Steam pressure from an autoclave's chamber pushes a small piston upwards to block the door lock. We need the housing for this piston.

It hangs under a flat steel plate with two M4 threads, 12 mm deep, 17.5 mm to either side of the piston's axis. The stainless piston is 24.9 mm across and 10 mm high, with a cup seal for a 25 mm bore. It moves 8 mm. At rest it needs a firm seat, with 20 mm left above it for its spring. The pressure pipe arrives from below on a G1/4 fitting with a 9 mm stub.

The machine's front plate stands 25 mm from the axis. Pressure is 2.8 bar at most, and the housing stays full of warm condensate. 600 a year.

A stainless piston in a stainless bore could gall, so the housing is brass C360. It also stands condensate and cuts clean threads.

The bore is 25 mm across and 30 mm deep: 10 mm for the piston and 20 mm for the spring. It ends in a step down to the G1/4 hole, and the piston rests on that step. The thread is 14 mm long, so the 9 mm stub cannot reach the piston. A small chamfer at the top leads the cup seal in.

The outside is 44 mm across, which leaves 3 mm to the front plate. Two 4.5 mm holes run the full 44 mm length, with 2.75 mm of wall to the bore. M4 x 55 screws pass through and reach 11 mm into the plate. They hold 0.28 x 491 = 137 N, which is little for two M4 screws.

The part is turned from bar and bored from the top, then tapped from below and drilled in a jig.

CAD program (OpenSCAD, mm):

```openscad
// Cylinder.

$fn = 96;

G14 = 13.16;
PISTON_D = 25;
CYLINDER = [44, 44];
CYLINDER_BORE = 30;
CYLINDER_SCREWS = [for (dx = [-17.5, 17.5]) [dx, 0, 0]];
eps = 0.01;

d = CYLINDER[0];
length = CYLINDER[1];
r = PISTON_D / 2;

module holes(places, d, depth) {
    for (p = places)
        translate(p - [0, 0, depth + eps])
            cylinder(d = d, h = depth + 2 * eps);
}

difference() {
    rotate_extrude()
        polygon([
            [r + 0.5, 0],
            [d / 2, 0],
            [d / 2, -length],
            [G14 / 2, -length],
            [G14 / 2, -CYLINDER_BORE],
            [r, -CYLINDER_BORE],
            [r, -1]
        ]);
    holes(CYLINDER_SCREWS, 4.5, length);
}
```
